Each bucket holds four sample tubes in a centrifuge rotor and swings from hanging to level. Datum: the pivot axis, at 63 mm from the rotor's axis.
- Tubes, 1.5 or 2 mL: body 10.8 mm, rim 13 x 1.2, length 39 to 40.6, hung by their rims, 3.5 g each.
- Two fixed pins, 8.96 mm, point inward from either side. They end 11.5 mm from the bucket's middle, with noses rounded 1.6. The prongs behind them stand at 16 mm.
- The bucket lifts off upward, without tools.
- Bowl: wall at radius 94.8, floor 31.5 below the pivots. Lid lip: radius 92, from 10 to 14 above them. Keep 1 mm clear throughout the swing.
- 12,700 rpm; at most 3.5 kN on each pin.
- Washed and autoclaved. 3,000 a year, in sets of equal weight.

At this speed a gram at 70 mm pulls 124 N, so weight leads. The bucket is milled from 7075-T6, anodised, and follows its four bores with 1 mm of wall outside. A 9.5 mm hole up the middle removes 7.8 g, nearly 0.5 kN from each pin.

The bores are reamed to 11 mm and 39.5 deep. The longest tube reaches 39.4 below its rim, so all hang.

Two grooves, 9 wide, are closed at the top and flared to 12 at the foot, so the bucket drops over its pins and lifts off. Each pin bears on 2.7 x 9 mm: 3,500 / 24.3 = 144 MPa. The groove's corners are rounded 1.5. Square ones would leave under 0.3 mm to the bores; these leave about 0.8.

The foot is rounded 6 mm. With a sharp edge it would pass the bowl by about 0.2 mm; now it has about 2, and just over 1 at the lid's lip.

CAD program (FreeCAD, mm):

```python
"""Bucket. The origin is on the pivot axis, which runs along y."""

import FreeCAD as App
import Part
from FreeCAD import Vector
from math import sqrt

BORE_D, BORE_LEAD, BORE_ROUND = 11, 0.5, 5  # tube 1.5 hole and tube 2 hole
BORE_DEPTH = 39.5  # conical and round tubes up to 40.6 long hang by their rims
BORE_X, BORE_Y, LOBE_R, WAIST_R = 17 / 2, 14.5 / 2, 6.5, 5
BUCKET_TOP, BUCKET_Y = 13, 15.8
BORE_FLOOR = BUCKET_TOP - BORE_DEPTH
BUCKET_FOOT, FOOT_ROUND = BORE_FLOOR - 1, 6  # the round foot swings clear of bowl and lid
PIVOT_D, HANGER_Y, HANGER_ROUND = 9, 11.4, 1.5  # hanger grooves, closed at the top and greased
FLARE_W, FLARE_H = 12, 6  # their mouths
CORE_D, CORE_DEPTH = 9.5, 39  # lightening hole from below
BORES = [Vector(x * BORE_X, y * BORE_Y, 0) for x, y in ((1, 1), (-1, 1), (-1, -1), (1, -1))]


def bucket_plan():
    """Four lobes, crowned toward the prongs and waisted on the other two sides."""
    lobe, crown = Vector(BORE_X, BORE_Y, 0), BUCKET_Y - BORE_Y - LOBE_R
    waist = Vector(BORE_X + sqrt((LOBE_R + WAIST_R) ** 2 - BORE_Y ** 2), 0, 0)
    side = Vector(0, BORE_Y - (BORE_X ** 2 - crown ** 2) / (2 * crown), 0)  # centres of the arcs that the lobe meets
    start, end = lobe + (waist - lobe).normalize() * LOBE_R, lobe + (lobe - side).normalize() * LOBE_R
    middle = lobe + ((start - lobe) + (end - lobe)).normalize() * LOBE_R
    # ends and middles of the arcs, half way round and then opposite
    points = [
        Vector(start.x, -start.y, 0),
        Vector(waist.x - WAIST_R, 0, 0),
        start,
        middle,
        end,
        Vector(0, BUCKET_Y, 0),
        Vector(-end.x, end.y, 0),
        Vector(-middle.x, middle.y, 0),
        Vector(-start.x, start.y, 0),
    ]
    points += [p * -1 for p in points[1:]]
    arcs = [Part.Arc(*points[i:i + 3]).toShape() for i in range(0, len(points) - 1, 2)]
    return Part.Face(Part.Wire(arcs))


def hanger_groove():
    """A round seat, straight flanks and a flared mouth that runs out past the foot."""
    flank = [(PIVOT_D / 2, 0), (PIVOT_D / 2, BUCKET_FOOT + FLARE_H), (FLARE_W / 2, BUCKET_FOOT), (FLARE_W / 2, BUCKET_FOOT - 2)]
    outline = flank + [(-x, z) for x, z in flank[::-1]]
    points = [Vector(x, -HANGER_Y, z) for x, z in outline]
    seat = Part.Arc(points[-1], Vector(0, -HANGER_Y, PIVOT_D / 2), points[0]).toShape()
    profile = Part.Face(Part.Wire([seat] + Part.makePolygon(points).Edges))
    groove = profile.extrude(Vector(0, -(BUCKET_Y - HANGER_Y + 1), 0))
    inner = [e for e in groove.Edges if abs(e.CenterOfMass.y + HANGER_Y) < 0.01]
    return groove.makeFillet(HANGER_ROUND, inner)


bore = Part.makeCylinder(BORE_D / 2, BORE_DEPTH, Vector(0, 0, BORE_FLOOR))
bore = bore.makeFillet(BORE_ROUND, [e for e in bore.Edges if abs(e.CenterOfMass.z - BORE_FLOOR) < 0.01])
lead = Part.makeCone(BORE_D / 2, BORE_D / 2 + BORE_LEAD, BORE_LEAD, Vector(0, 0, BUCKET_TOP - BORE_LEAD))
bore = bore.fuse(lead).removeSplitter()

bucket = bucket_plan().translated(Vector(0, 0, BUCKET_FOOT)).extrude(Vector(0, 0, BUCKET_TOP - BUCKET_FOOT))
bucket = bucket.makeFillet(FOOT_ROUND, [e for e in bucket.Edges if abs(e.CenterOfMass.z - BUCKET_FOOT) < 0.01])
groove = hanger_groove()
for angle in (0, 180):
    bucket = bucket.cut(groove.rotated(Vector(0, 0, 0), Vector(0, 0, 1), angle))
for place in BORES:
    bucket = bucket.cut(bore.translated(place))
bucket = bucket.cut(Part.makeCylinder(CORE_D / 2, CORE_DEPTH, Vector(0, 0, BUCKET_FOOT)))

result = bucket.removeSplitter()
Part.show(result)
```
